Turning a knob on a toy vehicle moves its track rod from side to side. This part takes the pinion's motion to the rod. The datum is the rod's top face, at the middle of its length.

- The rod has a row of six studs at 8 mm pitch, the nearest 4 mm to each side of the datum. They are 4.88 mm across and 1.7 mm high. The part must push on and pull off by hand.
- The pinion's axis lies 9.0 mm above the datum, at right angles to the row. It has 8 teeth of module 1, 20°, profile shift +0.3, 10.4 mm over the tips, 6.3 mm at the root and 5.2 mm wide.
- The rod travels 8.4 mm each way. At both ends of travel it has also moved 2.4 mm sideways, along the pinion's axis.
- The force along the row is 3 N.
- 200,000 a year, run dry.

Travel sets the length. With 8.4 mm each way and about one tooth pitch of engagement, the teeth must reach 11.5 mm from the middle. Ten teeth at 3.14 mm reach 15.2 mm and fit on a base four studs long, 31.8 mm.

The base is 7.8 mm wide. When the rod has moved 2.4 mm sideways, about 4.1 mm of the pinion's 5.2 mm face is still in mesh.

Heights follow from the axis at 9.0 mm. The tooth roots lie at 3.5 mm, 0.3 mm below the pinion's tips, and the crests at 5.7 mm, 0.15 mm short of its root. The teeth are 0.25 mm thinner than half a pitch, so the mesh runs free.

It is ABS, injection moulded in a two-plate mould with the teeth in one half and the stud sockets in the other. The sockets are 2 mm deep, which leaves a 1.5 mm floor under the teeth. Their grip on four studs carries the 3 N.

The model, in CadQuery:

```python
"""Rack. A 1x4 plate with teeth in place of studs."""

from math import pi, radians, tan
import cadquery as cq

PITCH = 8.0
PLAY = 0.1  # each side of a brick stands back from the grid
PLATE = 3.2
BRICK = 3 * PLATE
WIDTH = PITCH - 2 * PLAY
ROOF = 1.2
DRAFT = 0.6  # degrees on high walls
SOCKET = 4.8  # the room that a stud finds between walls, posts and tubes
SOCKET_H = PLATE - ROOF
POST_D = PITCH - SOCKET
HOLE_Z = 5.8
MODULE = 1.0
PRESSURE_ANGLE = 20
PINION_TEETH = 8
RACK_TEETH = 10
SHIFT = 0.3  # the pinion's teeth stand out by this much, and the rack's lie back to suit
RACK_ROOT, RACK_TIP, RACK_THINNING = 3.5, 5.7, 0.25


def socket(length):
    """What is hollow under a plate or brick: studs are gripped between its walls and its posts or tubes."""
    return (
        cq.Workplane("XY")
        .rect((length - 1) * PITCH + SOCKET, SOCKET)
        .rarray(PITCH, PITCH, length - 1, 1)
        .circle(POST_D / 2)
        .extrude(SOCKET_H)
    )


slope = tan(radians(PRESSURE_ANGLE))
line = BRICK + HOLE_Z - 2 * PLATE - (PINION_TEETH / 2 + SHIFT) * MODULE  # where tooth and gap would be alike, but for the thinning
foot = pi * MODULE / 2 - RACK_THINNING + 2 * (line - RACK_ROOT) * slope
tip = foot - 2 * (RACK_TIP - RACK_ROOT) * slope

profile = [(-2 * PITCH, RACK_ROOT), (-2 * PITCH, 0), (2 * PITCH, 0), (2 * PITCH, RACK_ROOT)]
for i in reversed(range(RACK_TEETH)):
    x = (i - (RACK_TEETH - 1) / 2) * pi * MODULE
    profile += [
        (x + foot / 2, RACK_ROOT),
        (x + tip / 2, RACK_TIP),
        (x - tip / 2, RACK_TIP),
        (x - foot / 2, RACK_ROOT),
    ]

body = cq.Workplane("XY").rect(4 * PITCH - 2 * PLAY, WIDTH).extrude(RACK_TIP, taper=DRAFT)
result = (
    cq.Workplane("XZ")
    .polyline(profile)
    .close()
    .extrude(PITCH / 2, both=True)
    .intersect(body)
    .cut(socket(4))
)
```
